Side brushes on a robot vacuum flick dust from the skirting board towards the inlet. This part carries the bristles of one brush. Datum: brush axis, floor z = 0, mm.

- Bristles: bought nylon tufts, 53 long, 2.6 x 1.7 at the root. They must reach a radius of about 66 and press lightly on the floor; nothing rigid may touch it.
- Drive: a square post, 4 wide, from z = 10.7 down to 3.2. Above it the spindle is round, 5.9 across, and its shoulder at z = 10.7 is the hub's upper stop. The post is split and has ramped barbs, 0.4 high, on two opposite faces just below z = 5.1.
- The user pushes the brush on and pulls it off by hand.
- Above it is a conical recess, radius 27 at z = 6 and 23.5 at its roof, z = 11.2.
- 167 rpm, about 3 mN m; knocks from chair legs.
- 400,000 a year.

Reaching a radius of about 66 with 53 mm tufts puts their roots at radius 13. Three arms hold them, 120 degrees apart and out to radius 26, which leaves 1 mm at the recess's mouth.

The arms droop by 8 degrees. Unbent, the bristles would end about 2 mm below the floor, so they press on it and bend. The arms themselves end 2.9 mm above it.

PP bends under a knock and returns. The hub is injection moulded round the tufts, which grips each over 13 mm without glue or staples. The tufts lie straight in the parting face while they are moulded.

The post enters a square socket, 4.15 mm wide at its lower end, with a flared mouth for finding it by feel. The socket ends at 5.1 mm, and the barbs click under that edge. Below it the hub is open, which gives the barbs room. The hub's top is at 10.6 mm, 0.6 mm under the recess's roof. The spindle's shoulder, 0.1 mm above the hub, keeps it from rising to that roof.

CAD program (CadQuery, mm):

```python
"""Brush hub."""

import math
import cadquery as cq

THIN = 1.5  # the hub's top wall
SLIGHT = 0.6
HUB_R, ARM_R, ARM_W = 8.7, 26, 4.8
ARM_H, ARM_Z, ARM_DROOP = 3.2, 8.1, 8  # the arms end 2.9 above the floor, and free bristles would reach 2 below it
TUFT_ROOT_R, TUFT_ROOT_W, TUFT_T = 13, 2.6, 1.7
HUB_BOTTOM_Z, HUB_TOP_Z = 3.1, 10.6
POST_W = 4
POST_PLAY = 0.15
POST_BARB_Z = 5.1
TUFT_NECK_R = ARM_R + 0.5


def lean(height, angle):
    return abs(height) * math.tan(math.radians(angle))


def turned(*profile):
    """A profile of (radius, height) corners, revolved about z."""
    return cq.Workplane("XZ").polyline(profile).close().revolve(360, (0, 0, 0), (0, 1, 0))


widest, roof, socket = ARM_Z - lean(HUB_R, ARM_DROOP), HUB_TOP_Z - THIN, POST_W + POST_PLAY + 2 * lean(HUB_TOP_Z - POST_BARB_Z, SLIGHT)

tuft_root = (
    cq.Workplane("XY")
    .box(TUFT_NECK_R - TUFT_ROOT_R, TUFT_ROOT_W, TUFT_T, centered=(False, True, True))
    .translate((TUFT_ROOT_R, 0, 0))
)
arm = (
    cq.Workplane("YZ")
    .workplane(offset=HUB_R - 1.2)
    .slot2D(ARM_W, ARM_H)
    .extrude(ARM_R - HUB_R + 1.2)
    .faces(">X")
    .edges()
    .chamfer(0.3)
    .cut(tuft_root)
    .rotate((0, 0, 0), (0, 1, 0), ARM_DROOP)
    .translate((0, 0, ARM_Z))
)

hub = turned((0, HUB_BOTTOM_Z), (HUB_R - 0.8, HUB_BOTTOM_Z), (HUB_R, widest), (HUB_R - 0.5, HUB_TOP_Z), (0, HUB_TOP_Z))
for k in range(3):
    hub = hub.union(arm.rotate((0, 0, 0), (0, 0, 1), 120 * k))
hub = hub.cut(
    turned((0, HUB_BOTTOM_Z), (HUB_R - 2, HUB_BOTTOM_Z), (HUB_R - 2.2, roof), (4.3, roof), (4.1, POST_BARB_Z), (0, POST_BARB_Z))
)

# the post's barbs click under this socket
top = cq.Workplane("XY", origin=(0, 0, HUB_TOP_Z))
hub = hub.cut(top.rect(socket, socket).extrude(POST_BARB_Z - HUB_TOP_Z, taper=SLIGHT))
hub = hub.cut(
    cq.Workplane("XY", origin=(0, 0, HUB_TOP_Z)).rect(socket + 0.7, socket + 0.7).extrude(-0.6, taper=35)
)

result = hub
```
